- Keeps a 30 mm steel ball pressed up into the lip of its socket, so that a 3.2 kg speaker neither rattles nor flops while its clamp is loose.
- Datum: the speaker's flat rear face, on which the part lies.
- The ball's centre is held 22 mm above the face, in line with the part's axis.
- Ribs of the socket stand round it on a circle 31.7 mm across at the face, which narrows upward by 2 degrees a side. On one side a flat metal plate stands 15.6 mm from the axis.
- Upward push wanted: 40 to 80 N.
- The ball turns and tilts on it during aiming.
- Outdoors, with rainwater in the socket.
- 20,000 a year.

A spring that also drags on the ball points to rubber. I choose EPDM of 60 Shore A, which stands weather, and compression mould it in one piece.

The top is dished to the ball's 15 mm radius, but 1.2 mm too high, so fitting the socket squeezes it. A 14 mm hole leaves a ring of about 150 mm2, some 10.8 mm high. With a modulus near 3.5 MPa the push is 3.5 x 150 x 1.2 / 10.8 = 58 N. Without the hole the area doubles and the push leaves the wanted range.

This push steadies the speaker, but does not hold it at every angle. Its weight of 31 N hangs some 90 mm below the ball, so at a tilt of 45 degrees it pulls back with 31 x 0.09 x 0.71 = 2.0 N m. With a friction near 0.8 the rubber drags with 0.8 x 58 x 0.015 = 0.7 N m, and the lip adds about 0.5 N m. Beyond some 25 degrees the speaker therefore swings down, and sooner when the ball is wet. Even 80 N would give only some 1.0 + 0.7 = 1.7 N m, so no push in the wanted range keeps the speaker from flopping at 45 degrees. That need stays missed, and I put the choice to the lead engineer: allow a push of more than 100 N, which a wet ball may still defeat, or accept the swing. I advise the second. Either way the mounting instructions must say that a hand holds the speaker until the clamp is tight.

A flange 30.6 mm across and 2.5 mm thick centres the seat between the ribs with about 0.5 mm of room, and clears the plate by 0.3 mm. A 1 mm radius joins it to the column.

CAD program (FreeCAD, mm):

```python
"""Ball seat. Rubber, at its free height."""

from math import radians
import FreeCAD as App
import Part
from FreeCAD import Vector

BALL_D = 30
BALL_H = 22
SEAT_H, SEAT_SQUEEZE = 12, 1.2  # the rubber seat presses the ball into the socket's lip with 60 N


def post(at, d, z, height, draft=1):
    """A round boss or core that is d across at z and widens toward z + height."""
    grown = d / 2 + abs(height) * radians(draft)
    return Part.makeCone(d / 2, grown, abs(height), Vector(*at, z), Vector(0, 0, height))


neck_r = 10 - (10 - 9.8) * 2.5 / SEAT_H

seat = Part.makeCone(15.3, 15.2, 2.5).fuse(
    Part.makeCone(neck_r, 9.8, SEAT_H - 2.5, Vector(0, 0, 2.5))
)
neck_edges = [
    e for e in seat.Edges
    if isinstance(e.Curve, Part.Circle) and abs(e.Curve.Radius - neck_r) < 1e-4
]
seat = seat.makeFillet(1, neck_edges)
seat = seat.cut(post((0, 0), 14, SEAT_H, -SEAT_H))

# its drag steadies the cabinet while the clamp is loose
ball = Part.makeSphere(BALL_D / 2, Vector(0, 0, BALL_H + SEAT_SQUEEZE))

result = seat.cut(ball)
Part.show(result)
```
